- Stops a granulator's curved screen from being dragged round by the rotor.
- Datum: rotor axis and the machine's middle.
- The screen is 6 mm thick, from radius 215 to 221, and 772 mm long. It has to slide out endwise for cleaning, past this part.
- Rotor knives pass at radius 210 and must not be approached closer than the screen does.
- Four supports in the bin can hold the part: two ribs 12 mm wide at ±126 mm, and two ledges from 375 to 390 mm on either side.
- The motor's peak of 1,450 N·m can drag on the screen with 6.7 kN.
- 40 a year, in plastic dust.

A straight bar along the screen's edge stops it turning and still lets it slide out endwise. I saw it from S235 flat, 8 x 10 mm, to the screen's own length of 772 mm, and weld it into notches in the ribs and ledges.

It starts at radius 216, 1 mm behind the screen's face, so it neither nears the knives nor catches plastic. That leaves 5 mm of the screen's edge to bear on it, with about 1 mm of play for sliding.

Between supports the bar is too slender to take the full drag in bending. The screen is far stiffer in its own plane and brings the load to the four notches. There, 6.7 kN on 5 x 46 mm is 29 MPa.

The model, in OpenSCAD:

```openscad
// Screen lip. Takes the rotor's drag. With a second bar at the screen's other edge it traps the screen, which slides out endwise once the bin is withdrawn.
// x runs outward from radius 216 about the rotor axis, the face at y = 0 meets the screen's edge, and z runs along the rotor from the machine's middle.

$fn = 96;

bin_half = 396;
bin_side_t = 6;
bin_in = bin_half - bin_side_t;
screen_half = bin_in - 4;
screen_lip = [8, 10];

translate([0, -screen_lip[1], -screen_half])
    cube([screen_lip[0], screen_lip[1], 2 * screen_half]);
```
